Each side wing of a screwdriving head has a pocket that opens downwards, and one pocket holds a circuit board with its wires. Both need closing against dust, loose screws and fingers.

From the spindle's axis, the opening runs from 17 to 39 mm outwards and 11 mm to either side, and its outer corners have a radius of 9 mm. The wing itself ends at 42 mm, is 14 mm wide to either side and has 12 mm corner radii. An M3 standoff ends flush with the underside at 28 mm, on the middle line, with a thread 6 mm deep.

Near the axis, a round flange of 13 mm radius is fixed to the same underside. Screw heads sit in recesses that reach out to 14 mm, and fitters should get at them with the pocket closed. Nothing loads the part beyond a push from a finger. One design should fit both wings: 60 a year.

A flat plate on the underside is enough, laser-cut from 1.5 mm 5052, tumbled and painted black.

It runs from 15 to 41 mm and is 26 mm wide, so it overlaps the opening by 2 mm on all four sides. It stays 1 mm inside the wing's outline, with outer corners of 11 mm radius that follow the wing's 12 mm, so no edge stands out.

The inner edge at 15 mm clears the round flange by 2 mm and leaves the recessed screws free.

One 3.4 mm hole lies over the standoff, in the middle of the plate. A single screw there clamps the plate to the standoff, and only friction keeps the plate from turning. As the standoff ends flush, the rim lies against the wing without being pressed on it: that keeps out screws, fingers and coarse dust, but it is no tight seal against fine dust. The shape is symmetrical about the middle line, so the same plate, turned half round, closes the opposite wing.

CAD program (OpenSCAD, mm):

```openscad
// Wing cover.

$fn = 96;

CLEAR_3 = 3.4;
BASE_L = 84;
BASE_W = 28;
BASE_R = 12;
WING = [17, 39];
WING_POST = 28;
COVER_T = 1.5;

module rounded_rectangle(l, w, r) {
    offset(r = r)
        square([l - 2 * r, w - 2 * r], center = true);
}

module cover() {
    linear_extrude(height = COVER_T)
        difference() {
            rounded_rectangle(BASE_L - 2, BASE_W - 2, BASE_R - 1);
            translate([WING[0] - 2 - BASE_L, -BASE_W / 2])
                square([BASE_L, BASE_W]);
            translate([WING_POST, 0])
                circle(d = CLEAR_3);
        }
}

cover();
```
